The thigh of a walking robot consists of two servo holders, each 58 mm long, set end to end on one flat face. Each offers four M3 holes on a 14 mm circle around an 8 mm hole, centred 10.5 mm from the holder's middle toward its neighbour. Something has to join them as closely as they will go, and bear the 1.27 N m with which either servo can bend the pair. The same piece, bolted on at one end only, is the robot's hand, so it needs an end that is safe to touch. A year's kits take 12,000.

If the holders touched, their patterns would be 58 - 2 x 10.5 = 37 mm apart. I choose 38 mm, which leaves 1 mm between them for tolerances and keeps the thigh short.

The link is a flat strip with two patterns and needs no bend. The half-round ends, 12.5 mm in radius, follow the screw circles and give the hand no corners.

In 2 mm 5052-H32, 25 mm wide, the worst bending comes at the first screw hole, where 21.8 mm of width remain: 1,270 N mm / 14.5 mm³ = 87 MPa. Yield is near 190 MPa. A sheet of 1.5 mm would come to 155 MPa, too close for a robot that falls over.

Piercing and blanking across the strip makes it in one die, and it is anodised black. Straight from the die the hand would not be safe to touch: its edges are square, and blanking leaves a burr along one face, which anodising does not take off. So the blanks are tumbled before they are anodised, until every edge is rounded by at least 0.2 mm.

CAD program (build123d, mm):

```python
"""Flat link."""

import math
from build123d import *

T = 2
STRAP = 25  # width of U-brackets, L-brackets and flat links
CENTRE_HOLE = 8
BOLT_CIRCLE = 14  # that of the 25-tooth disc horn
M3_HOLE = 3.2
SMALL_HOLE = 2.2  # for the tapping screws of plastic horns
LINK_PITCH = 38
EDGE_R = 0.2  # at least, tumbled before anodising: the link is also the hand


def bolt_circle(turn=0):
    return [(BOLT_CIRCLE / 2 * math.cos(a), BOLT_CIRCLE / 2 * math.sin(a)) for a in (math.radians(turn + 90 * k) for k in range(4))]


def pattern(x, y, turn=0, centre=CENTRE_HOLE, small=False):
    """The brackets' common holes about (x, y), each as (x, y, diameter)."""
    holes = [(x, y, centre)] + [(x + u, y + v, M3_HOLE) for u, v in bolt_circle(turn)]
    return holes + [(x + u, y + v, SMALL_HOLE) for u, v in bolt_circle(turn + 45) if small]


def circles(holes):
    with BuildSketch() as sketch:
        for x, y, d in holes:
            with Locations((x, y)):
                Circle(d / 2)
    return sketch.sketch


LINK_HOLES = pattern(-LINK_PITCH / 2, 0) + pattern(LINK_PITCH / 2, 0)

with BuildPart() as link:
    with BuildSketch():
        SlotCenterToCenter(LINK_PITCH, STRAP)
        add(circles(LINK_HOLES), mode=Mode.SUBTRACT)
    extrude(amount=T)
    fillet(link.edges().group_by(Axis.Z)[0] + link.edges().group_by(Axis.Z)[-1], EDGE_R)

result = link.part
```
